- Ties one driven wheel's bearing housing and gearbox to the frame of a field carrier.
- Datum: the wheel axis on the plate's inboard face; x forward, y up.
- Two upright legs, 40 mm square tube with 3 mm walls and a 6 mm outer corner radius, stand against the outboard face at x = ±100. Their lower ends are at y = −90.
- The bearing housing sits on the outboard face. Its flange is 136 mm across, and its 90 mm spigot passes through to centre the gearbox on the inboard face.
- Six M10 screws on a 115 mm circle, the first at x = 57.5, y = 0, clamp housing, plate and gearbox together.
- A sheet cover is held on the inboard face by M6 screws at x = ±103, y = ±70. They can't be reached from behind.
- The wheel pushes up with 3.2 kN, 135 mm outboard of the legs' inboard faces. A skidding turn adds 1 kN sideways, 360 mm below the axis.
- Mud and rain. 60 a year.

The plate has to pass a tilting load from the wheel into two legs, and give three bolted parts a flat seat. I laser-cut it from 8 mm S355, which welds directly to the legs.

The wheel's load tilts it with 3.2 kN × 135 mm = 430 N m, and a skidding turn adds 360. Half goes to each leg as twist: 3 × 395 N m / (220 × 8²) is 84 MPa.

It is 228 mm wide, so 6 mm of each leg stays free for the weld. That is the tube's rounded corner, so the weld has to fill the curve beside the plate's edge. At 220 mm high it also runs 20 mm past the legs' lower ends. The corners have a 10 mm radius.

The central hole is 90.5 mm. The spigot centres the gearbox, so the plate only has to clear it and needs no boring after welding. The six screw holes are 11 mm for the same reason. The four cover holes are tapped M6 in the plate itself, because the legs leave no room for nuts behind them.

The part in OpenSCAD (millimetres):

```openscad
// Drive plate.

$fn = 96;

SIDES = [1, -1];  // both ways from the wheel axis, along x or y
PLATE_T = 8;
HOUSING_PCD = 115;
HOUSING_SPIGOT = 90;
COVER_SCREW = [103, 70];

module circle_of(d, count, start = 0) {
    for (k = [0 : count - 1])
        rotate(start + 360 * k / count)
            translate([d / 2, 0])
                children();
}

module rounded_rectangle(w, l, r) {
    offset(r = r)
        square([w - 2 * r, l - 2 * r], center = true);
}

linear_extrude(height = PLATE_T)
    difference() {
        rounded_rectangle(228, 220, 10);
        circle(d = HOUSING_SPIGOT + 0.5);
        circle_of(HOUSING_PCD, 6)
            circle(d = 11);
        for (s = SIDES, k = SIDES)
            translate([s * COVER_SCREW[0], k * COVER_SCREW[1]])
                circle(d = 6);
    }
```
